Design the middle shell of a servo motor: it grips the stator, carries its heat away and joins the two end shells, 82.5 mm apart. From its front face, the stator is a steel ring 62.07 mm across and 50.8 long that must stop at 17 mm, with a groove 3.1 wide and 1 deep along its back at bottom centre to set its angle; the front shell enters with a 60.96 mm spigot and the rear one with 61.96, both 4 mm long; four M4 screws run from end to end at (±30, ±17.2), and a 4 mm dowel stands 4 mm out of each shell at (-17.2, -30). The outside must stay within a 70 mm square, yet M5 socket-head screws on a 75 mm circle at 45° are driven forward through the front shell from behind it; torque is 4.74 Nm, the shell reaches about 80 °C, and 20,000 are made a year.

But for the bores, corner scoops and pin holes, the section is the same from end to end, so this is a 6063-T6 extrusion, sawn to length. The four 4.5 mm screw channels come with the profile, and it conducts heat well.

The bore is 61 mm for the first 17 mm and 62 beyond, so a 0.5 mm step stops the stator. The stator is 0.07 mm oversize and is shrunk in. At 80 °C the aluminium gives back 11e-6 × 62 × 60 = 0.04 mm, and the grip holds. A 2.98 mm hole from below, 63 mm from the front, takes a pressed pin for the stator's groove.

Each corner is scooped to a radius of 9.2 mm over 40.5 mm, which clears an 8.5 mm screw head and leaves room behind it for the short arm of a hex key. That leaves 1.15 mm between scoop and channel. Each side also has two V grooves 1.4 mm deep.

The model, in CadQuery:

```python
"""Stator housing."""

import cadquery as cq

frame = 70
corner_r = 6
flange_end = 9
housing_end = 91.5
housing_l = housing_end - flange_end
lead_in = 0.5
groove_inner, groove_root, groove_outer, groove_depth = 7.5, 12.1, 15.2, 1.4
scoop_centre, scoop_l, scoop_r, scoop_end_r = 29.8, 40.5, 9.2, 1.5  # round hollows, with room for ISO 4762 M5 heads
front_bore, stator_bore = 61, 62  # the step between them stops the stator
tie_spot = (30, 17.2)
tie_hole = 4.5
dowel_spot = (-17.2, -30)
dowel_l = 8
dowel_slip = 4.2
stator_pin_hole = 2.98
stator_pin_at = 72
stack_at = 26


def pinwheel(*spots):
    """The spots and their copies at each quarter turn."""
    return [(x * c - y * s, x * s + y * c) for c, s in ((1, 0), (0, 1), (-1, 0), (0, -1)) for x, y in spots]


tie_spots = [(a * tie_spot[0], b * tie_spot[1]) for a, b in ((1, 1), (-1, 1), (-1, -1), (1, -1))]


def housing_body():
    """The extruded section: two grooves a side, and channels for the tie screws."""
    side = frame / 2
    groove = [(side, groove_inner), (side - groove_depth, groove_root), (side, groove_outer)]
    return (
        cq.Workplane("XY")
        .polyline(pinwheel(*[(x, -y) for x, y in groove[::-1]], *groove, (side, side)))
        .close()
        .extrude(housing_l)
        .edges("|Z")
        .edges(">(1,1,0) or >(-1,1,0) or >(-1,-1,0) or >(1,-1,0)")
        .fillet(corner_r)
        .faces(">Z")
        .workplane(origin=(0, 0, 0))
        .pushPoints(tie_spots)
        .hole(tie_hole)
    )


step = stack_at - flange_end
bore = (
    cq.Workplane("XZ")
    .polyline([
        (0, 0),
        (front_bore / 2 + lead_in, 0),
        (front_bore / 2, 2 * lead_in),
        (front_bore / 2, step),
        (stator_bore / 2, step),
        (stator_bore / 2, housing_l - 2 * lead_in),
        (stator_bore / 2 + lead_in, housing_l),
        (0, housing_l),
    ])
    .close()
    .revolve(360, (0, 0, 0), (0, 1, 0))
)
scoops = (
    cq.Workplane("XY")
    .pushPoints(pinwheel((scoop_centre, scoop_centre)))
    .circle(scoop_r)
    .extrude(scoop_l)
    .faces(">Z")
    .edges()
    .fillet(scoop_end_r)
)
stator_pin = (
    cq.Workplane("XZ")
    .center(0, stator_pin_at - flange_end)
    .circle(stator_pin_hole / 2)
    .extrude(frame / 2)
)

housing = housing_body().cut(bore).cut(scoops)
for z in (0, housing_l):
    housing = housing.cut(cq.Workplane("XY", origin=(*dowel_spot, z)).cylinder(dowel_l + 2, dowel_slip / 2))
housing = housing.cut(stator_pin)

result = housing
```
